- Job: the knob by which a child works a toy robot's power switch through the back wall.
- Datum: centre of the wall's slot, on the wall's inner face.
- Wall: 2 mm thick; slot 6.6 mm along the travel, 4.2 mm across.
- Switch: its body ends 2.0 mm inside the datum face. A 1.5 mm square lever stands 2.0 mm proud of the body and travels 1 mm each way from the slot's centre.
- A round boss, 4.3 mm across where it meets the wall, stands inside the wall, 8.3 mm from the slot's centre along the travel.
- The switch has its own end stops, which should end the travel.
- Load: a fingertip, pushing sideways or poking straight in. A poke must not load the lever.
- Indoors, with fluff. 100,000 a year.

The knob has to stay captive between wall and switch, so I give it a flange 1.6 mm thick in the 2.0 mm gap, with 0.2 mm of play on each side. The flange is 9.4 × 5.2 mm. At full travel it still overlaps the slot's end by 0.4 mm, which keeps fluff out.

The boss sets the flange's length. At full travel a 10 mm flange leaves only 0.15 mm there; the lever's play in the pocket takes 0.1 mm of that, and the switch's board can shift another 0.1 mm on its screws. Such a flange can hit the boss before the switch reaches its own stop. At 9.4 mm the flange leaves 0.45 mm at the boss. With play and shift both against it, 0.25 mm of that remains, and at the other end the slot is still covered by 0.2 mm.

The knob is 3.6 mm square and stands 1.2 mm proud of the wall, with its top edges chamfered. It stops 0.5 mm short of the slot's ends, so the slot doesn't end the travel before the switch's own stops do.

A 1.7 mm square pocket, 2.4 mm deep, takes the lever, which enters 1.8 mm. When a finger pokes the knob, the flange lands on the switch body after 0.2 mm, before the pocket's floor reaches the lever. ABS, injection moulded; a pin in the core forms the pocket.

The part in CadQuery (millimetres):

```python
"""Slider. The knob of the power switch, fitted over the switch's lever.

The origin is the centre of the flange's underside, 1.8 mm inside the wall's inner face.
x runs along the travel, and z out through the slot.
"""

import cadquery as cq

WALL = 2.0
RIB_DRAFT = 0.6
PLAY = 0.2
PACK_Y = 26.5
BOARD_Y = 19
SWITCH_H = 3.5
LEVER_W = 1.5
KNOB_W = 3.6

flange = (
    cq.Workplane("XY")
    .rect(9.4, 5.2)  # short enough to clear the boss at full travel
    .extrude(PACK_Y - WALL - BOARD_Y - SWITCH_H - 2 * PLAY)
    .edges("|Z")
    .fillet(0.8)
)
knob = (
    cq.Workplane("XY")
    .rect(KNOB_W, KNOB_W)
    .extrude(5, taper=RIB_DRAFT)
    .faces(">Z")
    .edges()
    .chamfer(0.5)
)
pocket = cq.Workplane("XY").rect(LEVER_W + PLAY, LEVER_W + PLAY).extrude(2.4)

slider = flange.union(knob).cut(pocket)

result = slider
```
